- Holds the oil-level glass in the end wall of a vacuum pump's oil casing and shows the permitted levels.
- Datum: the centre of the glass, on the plane of two 12 mm pads in the casing. The pads lie 46.5 mm above and below centre and have M5 threads.
- The recess around it measures 32.6 × 112.6 mm at the pads, with 3.3 mm corners, and is 8.5 mm deep. Nothing should stand out of it.
- The glass is an upright oblong, 70 × 26 mm, under a thin fibre cushion whose outer face is level with the pads. The casing's window behind it is 56 × 12 mm with round ends.
- The squeezed seal and the gas pressure push the glass outwards with about 700 N, spread over its length.
- Highest and lowest oil levels: 19 mm above and below centre, to be read at a glance from an angle.
- Oil splashes and wiping; 3,000 a year.

The frame is a beam between two screws 93 mm apart, and it must press evenly on glass. With 700 N over the middle 70 mm, the bending moment is 350 × 46.5 - 350 × 17.5 = 10,150 N mm. Beside the window an 8 mm plate leaves two 10 mm strips, which after bevelling have a section modulus of about 174 mm³. That gives about 60 MPa, low for S235, and the plate stays stiff.

Outline and window are laser-cut from 8 mm plate; no forming tool is needed. The outline of 32 × 112 mm leaves 0.3 mm all round in the recess, and the face ends 0.5 mm below its edge.

Milling adds the rest. A 3.5 mm bevel round the window opens the view from the side. Countersinks bury the screw heads. Two grooves, 2 mm wide and 1 deep, mark the two levels on both sides of the window; unlike a printed line, they cannot wear off. The frame is painted against rust.

The part in OpenSCAD (millimetres):

```openscad
// Sight frame.

$fn = 96;
eps = 0.01;

CLEAR = 5.5;  // M5
PANEL_W = 32;
PANEL_H = 112;
PANEL_R = 3;
FRAME_T = 8;
FRAME_SCREW = 46.5;
FRAME_SINK = 11.2;
FRAME_BEVEL = 3.5;
WINDOW = [56, 12];
LEVEL_MARKS = [for (y = [-19, 19]) [[-12, y], [12, y]]];  // lowest and highest oil level
MARK_W = 2;
MARK_DEPTH = 1;

// What a cutter of that width clears along the points.
module track(points, width) {
    for (i = [0 : len(points) - 2])
        hull() {
            translate(points[i]) circle(d = width);
            translate(points[i + 1]) circle(d = width);
        }
}

module upright_slot(size) {
    reach = (size[0] - size[1]) / 2;
    track([[0, -reach], [0, reach]], size[1]);
}

module frame_blank() {
    linear_extrude(FRAME_T)
        difference() {
            offset(r = PANEL_R)
                square([PANEL_W - 2 * PANEL_R, PANEL_H - 2 * PANEL_R], center = true);
            upright_slot(WINDOW);
        }
}

// Widens the window towards the top face.
module window_bevel() {
    reach = (WINDOW[0] - WINDOW[1]) / 2;
    hull()
        for (y = [-reach, reach])
            translate([0, y, FRAME_T - FRAME_BEVEL - eps])
                cylinder(h = FRAME_BEVEL + 2 * eps,
                         r1 = WINDOW[1] / 2 - eps,
                         r2 = WINDOW[1] / 2 + FRAME_BEVEL + eps);
}

// Through hole with a 90 degree countersink, its mouth at z = 0.
module countersink_hole() {
    sink = (FRAME_SINK - CLEAR) / 2;
    translate([0, 0, -FRAME_T - eps])
        cylinder(h = FRAME_T + 2 * eps, d = CLEAR);
    translate([0, 0, -sink - eps])
        cylinder(h = sink + 2 * eps, r1 = CLEAR / 2 - eps, r2 = FRAME_SINK / 2 + eps);
}

difference() {
    frame_blank();
    window_bevel();
    for (y = [-FRAME_SCREW, FRAME_SCREW])
        translate([0, y, FRAME_T]) countersink_hole();
    for (mark = LEVEL_MARKS)
        translate([0, 0, FRAME_T - MARK_DEPTH])
            linear_extrude(MARK_DEPTH + eps) track(mark, MARK_W);
}
```
